- One of two pins on which the camera carrier of a sewer crawler hangs in its lifting arm.
- Datum: the carrier's side face, which has an M6 thread for 9 mm of screw.
- On the pin turns a flanged polymer bush, bore 8, outside 10. Its flange is 1 thick and lies towards the carrier; its sleeve is 2.5 long, flush with the arm.
- The bush needs 0.4 mm of play at each end.
- Load 0.5 kN across the pin; slow swings of 55°.
- Must come out from the side with a screwdriver.
- Sewage, grit and hosing down.
- 300 a year.

I turn this as a shoulder screw from 316 bar, since it must be thread, journal and end stop in one and live in sewage.

The shoulder is 7.96 mm across, to run in the 8 mm bush. It is 4.3 mm long: 3.5 for the bush and 0.4 of play at each end. Tightening it therefore can't clamp the joint. The head is 13 mm across, so it overlaps the 10 mm bush and keeps the arm on. It has a slot 1.5 wide and 2 deep.

An undercut of 4.7 mm behind the M6 thread lets the shoulder seat flat on the carrier. It is the weakest section, so the shoulder must be drawn up tight. Without its support, 0.5 kN at the middle of the arm's sheet, 2.65 mm out, would bend the far end of the 1.6 mm undercut at about 210 MPa, which is the yield of 316.

The model, in CadQuery:

```python
"""Pivot pin."""

import cadquery as cq

SHEET = 2.5
PIVOT_PLAY = 0.4

# A shoulder screw for a bushed eye of that thickness
shank = SHEET + 1 + 2 * PIVOT_PLAY
PIVOT_PIN_TOP = shank + 4

# The half section as (radius, z), with its chamfers cut
PIVOT_PIN = [
    (0, -9),
    (3 - 0.6, -9),
    (3, -9 + 0.6),
    (3, -1.6),
    (2.35, -1.6),
    (2.35, 0),
    (3.98 - 0.2, 0),
    (3.98, 0.2),
    (3.98, shank),
    (6.5, shank),
    (6.5, PIVOT_PIN_TOP - 0.8),
    (6.5 - 0.8, PIVOT_PIN_TOP),
    (0, PIVOT_PIN_TOP),
]


def make_pivot_pin():
    pin = cq.Workplane("XZ").polyline(PIVOT_PIN).close().revolve(360, (0, 0, 0), (0, 1, 0))
    driver_slot = cq.Workplane("XY").workplane(offset=PIVOT_PIN_TOP - 2).rect(60, 1.5).extrude(2)
    return pin.cut(driver_slot)


result = make_pivot_pin()
```
